Users of a welding robot often add a seam sensor or a wire brake beside the torch. They need something solid on the torch holder to clamp it to.

- The holder is a 62 mm round bar with a flat, 28 mm from its axis. Two M5 threads, 8.5 deep, lie in the flat, 20 mm apart along the axis.
- Measured along the axis from the thread nearer the wrist, a ring 60 mm across starts at 34 mm. It must stay removable, so leave 2 mm round it. A like ring ends 30 mm from that thread on the wrist's side, and the flat lies between the two.
- The accessory clamp grips from both sides and needs 40 × 60 mm of side face.
- Stay within 100 mm of the torch's axis, so that the torch still enters frames.
- Every gram counts against the robot's payload; aim below 0.4 kg.
- Spatter falls on it. 400 a year.

The block reaches from the holder's flat to 88 mm from the torch's axis. It is 30 mm wide, and milled from 6061-T6 so that it weighs about 0.3 kg.

Its foot covers 60 mm of the flat and stops 2 mm short of either ring. Toward the nozzle the body steps back to 33.5 mm from the axis, which passes the 60 mm ring with 3.5 mm to spare. Toward the wrist a slope runs out to the body, which saves metal. That leaves side faces 54.5 mm deep and 66 long for the clamp. Three grooves, 4 mm wide and 2.5 deep, run down each side.

Two M5 screws go in from the outer end. Screws through the whole 60 mm would keep their tension well, but they and the metal round them would add about 25 g. So 9.5 mm counterbores take the heads 47 mm down. With 13 mm of metal below, an M5 × 20 screw holds 7 mm in the holder.

The model, in CadQuery:

```python
"""Torch block. The ribbed block behind the holder, which carries a seam sensor or a wire brake.

Z is the torch's axis, from the wrist's centre toward the nozzle; the thread nearer the wrist is at Z = 268. The block lies toward -X."""

import cadquery as cq

CLEAR = {3: 3.4, 4: 4.5, 5: 5.5, 6: 6.6, 8: 9, 10: 11, 12: 13.5}

HOLDER_FLAT = 28
BLOCK_HALF, BLOCK_RIBS, BLOCK_SCREW_ZS = 15, (56, 66, 76), (268, 288)
# Corners (x, z); a third number rounds a corner
BLOCK_SIDE = [(-HOLDER_FLAT, 240), (-34, 240), (-47, 256, 6), (-88, 256, 2), (-88, 322, 2), (-33.5, 322, 2), (-33.5, 300, 4.5), (-HOLDER_FLAT, 300)]
RIB_W, RIB_DEPTH = 4, 2.5

block = cq.Workplane("XZ").polyline([c[:2] for c in BLOCK_SIDE]).close().extrude(BLOCK_HALF, both=True)
for x, z, radius in (c for c in BLOCK_SIDE if len(c) > 2):
    block = block.edges(cq.selectors.NearestToPointSelector((x, 0, z))).fillet(radius)

grooves = (
    cq.Workplane("XY", origin=(0, 0, 290))
    .pushPoints([(-x, s * BLOCK_HALF) for x in BLOCK_RIBS for s in (1, -1)])
    .box(RIB_W, 2 * RIB_DEPTH, 90)
)
block = block.cut(grooves)

# Screw holes, sunk from the rear
rear = BLOCK_SIDE[3][0]
block = (
    block.copyWorkplane(cq.Workplane("ZY", origin=(rear, 0, 0)))
    .pushPoints([(z, 0) for z in BLOCK_SCREW_ZS])
    .cboreHole(CLEAR[5], 9.5, -rear - HOLDER_FLAT - 13)
)

result = block
```
